- Hides a depth camera behind a dark front, and lets it see.
- Datum: the camera's middle lens axis, where it meets the housing's front.
- Housing: front bowed at a radius of 700 mm about a vertical axis. A recess for the window has its floor 2 mm behind that front. The camera looks out through an opening in this floor, 84 wide and 12 high about the axis; the pane is glued to the floor round it.
- Recess: a trapezium about 163 wide at the top, 130 at the bottom and 17.4 high, its top edge 7.7 above the axis. That edge has a relief 7 wide and 0.6 deep, 73 mm to the left, seen from the front.
- Middle lens, for colour: a barrel 10 mm across, ending 1 mm behind the datum.
- Two infrared imagers look forward 32 mm either side, about 4 mm behind the window.
- Wiped by hand; no load but a finger's push. 1,500 a year.

Two of the camera's eyes work in infrared, so the pane can look black and still let them see. It is moulded in a black polycarbonate that passes infrared. The colour lens could not see through that, so its barrel gets a hole of 10.4 mm, 0.2 mm clear all round.

The pane follows the housing's 700 mm bow. It is 1.5 mm thick and ends 0.5 mm behind the housing's front, which protects its edges. A little play, about 0.3 mm in the middle and 0.1 at the ends, lets it drop into the recess.

A ring round the hole, about 15 mm across at its foot and 14 at its tip, stands 1 mm out from the pane. It frames the lens and keeps a wiping cloth off the barrel.

The mould feeds the top edge, at the recess's relief, so a small gate scar doesn't stop the pane from seating.

CAD program (build123d, mm):

```python
"""Camera window. The brief's datum lies at x = 0, y = -171, z = 958; the front faces -y, and z points up. The pod is the camera's housing."""

import math
from build123d import *

SLOPE = math.tan(math.radians(1))
POD = [(87, 968), (66, 946)]  # half width, z
POD_FRONT = -171
PANE_SEAT = 2
LENS_Z = 958
LENS_RING_D = 15
CAMERA_Y = -144


def across(y):
    """The plane through y, with x and z as its axes; it faces the front."""
    return Plane.XZ.offset(-y)


def both_sides(half):
    return [*half, *((-x, z) for x, z in reversed(half))]


def rounded(points, radius, grow=0):
    """A polygon with round corners, grown or shrunk all round."""
    turn = sum(a[0] * b[1] - a[1] * b[0] for a, b in zip(points, [*points[1:], points[0]]))
    with BuildSketch() as outline:
        Polygon(*(points if turn > 0 else points[::-1]), align=None)
        if grow:
            offset(amount=grow, kind=Kind.INTERSECTION)
        fillet(outline.vertices(), max(radius + grow, 0.5))
    return outline.sketch


def lofted(*sections, ruled=True):
    """A solid through (plane, outline) sections."""
    with BuildPart() as body:
        loft([plane * outline.face() for plane, outline in sections], ruled=ruled)
    return body.part


def tapered(plane, d, length, taper=1):
    """A boss or core pin that is d across on the plane and widens behind it (narrows, with a negative taper)."""
    return Solid.make_cone(d / 2 + taper * SLOPE * length, d / 2, length, plane.offset(-length))


def facing(x, y, z, way):
    return Plane((x, y, z), z_dir=way)


def pod_front(back):
    """All that lies more than so far behind the pod's bowed front."""
    radius = 700
    return Solid.make_cylinder(radius - back, 60, Plane((0, POD_FRONT + radius, LENS_Z - 30)))


def pod_prism(inset, draft=0.6):
    return lofted((across(CAMERA_Y + 1), rounded(both_sides(POD), 4, -inset)), (across(POD_FRONT - 1), rounded(both_sides(POD), 4, -inset - draft)))


with BuildPart() as pane:
    add(pod_prism(2.1) & pod_front(0.5))
    add(tapered(facing(0, POD_FRONT - 0.5, LENS_Z, (0, -1, 0)), LENS_RING_D - 1, 1.5, 20))
    add(pod_front(PANE_SEAT), mode=Mode.SUBTRACT)
    with Locations(facing(0, POD_FRONT, LENS_Z, (0, -1, 0))):
        Hole(5.2)

result = pane.part
```
